A glass code disc has to be fixed to the hub of a small encoder. Measure from the rear face of the hub's rear bearing, positive rearward.

- Hub: 11.97 mm outside, ending at 4.6. The piece is bonded to it while pressed against the bearing with 15 N, which sets the preload.
- Bearing: only the inner ring turns with the hub; it is 14.9 mm across at its face.
- Disc: glass, 33.2 mm outside, 18 mm bore, 1 mm thick, front face at 3.2. It is bonded, after being shifted under a microscope until its track runs true.
- Light beam: 4 mm wide, centred at radius 14.5, must pass freely.
- Circuit board: underside at 5.5.
- Temperature: 20 to 100 C, without cracking the bond or moving the track.

The works builds 500 encoders a year.

Heat decides the material. Glass grows about 9 millionths a degree and stainless 420 about 10, so over a 20 mm bond and 80 K they part by some 0.002 mm. Aluminium would part by about 0.02 mm.

A nose 14.5 mm across and 1 mm long bears on the bearing's inner ring only. Behind it the body widens to 23 mm, which gives the glass a bonding face 2.5 mm wide and stays 1 mm inside the light beam.

The spigot is 17.6 mm in the disc's 18 mm bore. That leaves 0.2 mm all round to centre the track, and the glass is held on its face alone. The spigot ends at 4.6 mm, 0.9 mm below the board.

The nose sets how square the disc runs, since the 15 N holds it flat on the bearing's inner ring. The 12 mm bore can't: its 0.03 mm of play on the hub, over a length of 4.6 mm, would let the disc's rim lean about 0.1 mm either way. So the nose's face and the bore are turned in one chucking, and the disc's seat in a second, on a mandrel with the nose against its shoulder. The seat is to be parallel to the nose's face within 0.01 mm.

The model, in CadQuery:

```python
"""Disc carrier."""

import cadquery as cq

ENCODER_BEARING = (12, 21, 5)  # 6801
HUB_STEP_D = 14.5
BODY_L = 16.5
BODY_RIB_L = 1
BODY_FLOOR = 2 * ENCODER_BEARING[2] + BODY_RIB_L
DISC_BORE = 18
DISC_T = 1
CHIP_H, DISC_GAP = 0.9, 0.4
DISC_PLAY = 0.4  # round the spigot: room to centre the track, and for heat; the glass is bonded on its face only
CARRIER_D, CARRIER_L, CARRIER_NOSE = 23, 4.6, 1
CARRIER_FACE = BODY_L - BODY_FLOOR - CHIP_H - DISC_GAP - DISC_T

carrier = (
    cq.Workplane("XY")
    .circle(HUB_STEP_D / 2)
    .extrude(CARRIER_NOSE)
    .faces(">Z")
    .workplane()
    .circle(CARRIER_D / 2)
    .extrude(CARRIER_FACE - CARRIER_NOSE)
    .faces(">Z")
    .workplane()
    .circle((DISC_BORE - DISC_PLAY) / 2)
    .extrude(CARRIER_L - CARRIER_FACE)
    .faces(">Z")
    .edges()
    .chamfer(0.3)
    .faces(">Z")
    .workplane()
    .hole(ENCODER_BEARING[0])
    .faces("<Z")
    .edges(cq.selectors.RadiusNthSelector(0))
    .chamfer(0.3)
)

result = carrier
```
